Stroke patients' thumbs, 65 to 75 mm round at the tip, are held in a rigid trough by this band, which a therapist must open and close with one hand. Measured from the centre of the loop, the trough's sides have a radius of 11.5 mm, its underside lies 13.2 mm down, and on one side, at 11.5 mm, stands a 2.2 mm peg with a 4.2 mm head and 2.2 mm of length under it, to which both ends of the band fasten. There is room for a band 10 mm wide along the thumb. It bears on skin, is wiped between patients and takes a pull of up to 17 N from the thumb; 100 a year.

The band must be soft on skin, easy to wipe and able to stretch over the peg's head. Silicone sheet 1 mm thick does all three. It is only cut flat, and bends round thumb and trough as it is fastened; cured silicone would not keep a curl from a form. Two layers are 2 mm thick and fit the peg's 2.2 mm.

The inner end has one 2.4 mm hole. The band goes once over the thumb and back under the trough, and its outer end has five holes 4.5 mm apart. They give 18 mm of adjustment, for thumbs of 61 to 79 mm without stretch, so the range asked for lies well inside.

The thumb's 17 N is shared by the loop's two sides, about 8.5 N each. Beside a hole, 7.6 mm² of silicone is left, so the stress is 1.1 MPa.

The tail runs 38 mm past the peg and narrows in two barbs, which give the therapist's fingers something to pull on.

The part in FreeCAD (millimetres):

```python
"""Thumb band. A silicone strap: once round thumb and trough; its outer end has the row of holes.

It is drawn as worn. The centre of the loop lies at (9.5, 7.5, 13.6); x runs along the thumb, the trough's underside faces -z, and the peg stands on the +y side.
"""

import math
import FreeCAD as App
import Part
from FreeCAD import Vector

CRADLE_Y = -5
BAND_T = 1
BAND_FROM = 4.5
BAND_HOLE_PITCH = 4.5
BAND_PEG_D = 2.2
THUMB_BAND_R, THUMB_BAND_W, THUMB_TAIL, THUMB_TROUGH_T, THUMB_BAND_START = 11.5, 10, 38, 1.2, 25
TROUGH_Z = 3.3


def polar(r, degrees):
    return r * math.cos(math.radians(degrees)), r * math.sin(math.radians(degrees))


def bore(shape, at, way, d, depth):
    return shape.cut(Part.makeCylinder(d / 2, depth, at, way))


Y = Vector(0, 1, 0)
Z = Vector(0, 0, 1)


def band_axis(radius, trough):
    """The centre of the band's loop, as (y, z) from the program's origin."""
    return CRADLE_Y + BAND_T + radius, TROUGH_Z - trough + radius


def band_hole(shape, at, way, layers=BAND_T):
    return bore(shape, at - way * 0.15, way, BAND_PEG_D + 0.2, layers + 0.3)


def radial(degrees):
    return Vector(0, *polar(1, degrees))


def arc(centre, r, start, sweep):
    """An arc in y and z, with its two ends."""
    a, m, b = [centre + radial(start + sweep * f) * r for f in (0, 0.5, 1)]
    return Part.Arc(a, m, b).toShape(), a, b


THUMB_LOOP = Vector(BAND_FROM + THUMB_BAND_W / 2, *band_axis(THUMB_BAND_R, THUMB_TROUGH_T))

x, y, z = THUMB_LOOP
radius, width, step = THUMB_BAND_R, THUMB_BAND_W, BAND_T + 0.1

edges = []
flanks = []
for t in (0, BAND_T):
    over, over_start, over_end = arc(Vector(x - width / 2, y, z), radius + t, -THUMB_BAND_START, 180 + THUMB_BAND_START)
    under, under_start, under_end = arc(Vector(x - width / 2, y + step / 2, z - step), radius + step / 2 + t, 180, 180)
    tail_end = under_end + Z * (step + THUMB_TAIL)
    edges += [
        over,
        Part.makeLine(over_end, under_start),
        under,
        Part.makeLine(under_end, tail_end),
    ]
    flanks.append((over_start, tail_end))
for a, b in zip(*flanks):
    edges.append(Part.makeLine(a, b))
profile = Part.Face(Part.Wire(Part.sortEdges(edges)[0]))
band = profile.extrude(Vector(width, 0, 0))

# The first hole goes through both layers
band = band_hole(band, THUMB_LOOP + Y * radius, Y, step + BAND_T)
for k in (1, 2):
    band = band_hole(band, THUMB_LOOP + Y * (radius + step) + Z * (k * BAND_HOLE_PITCH), Y)
for k in (1, 2):
    way = radial(-math.degrees((k * BAND_HOLE_PITCH - step) / (radius + step)))
    band = bore(band, Vector(x, y + step / 2, z - step) + way * (radius + step / 2 - 0.2), way, BAND_PEG_D + 0.2, 2 * BAND_T)

# The tail narrows in two barbs that the fingers pull on
barbs = [(0.5, 0.3), (0.3, 0.36), (0.45, 0.44), (0.3, 0.68), (0.36, 0.74), (0.18, 1.01), (0.6, 1.01), (0.6, 0.3)]
for s in (1, -1):
    corners = [Vector(x + s * a * width, y + radius + 3, z + b * THUMB_TAIL) for a, b in barbs]
    cutter = Part.Face(Part.makePolygon(corners + corners[:1]))
    band = band.cut(cutter.extrude(Y * -(3 - step + 0.05)))

result = band
Part.show(result)
```
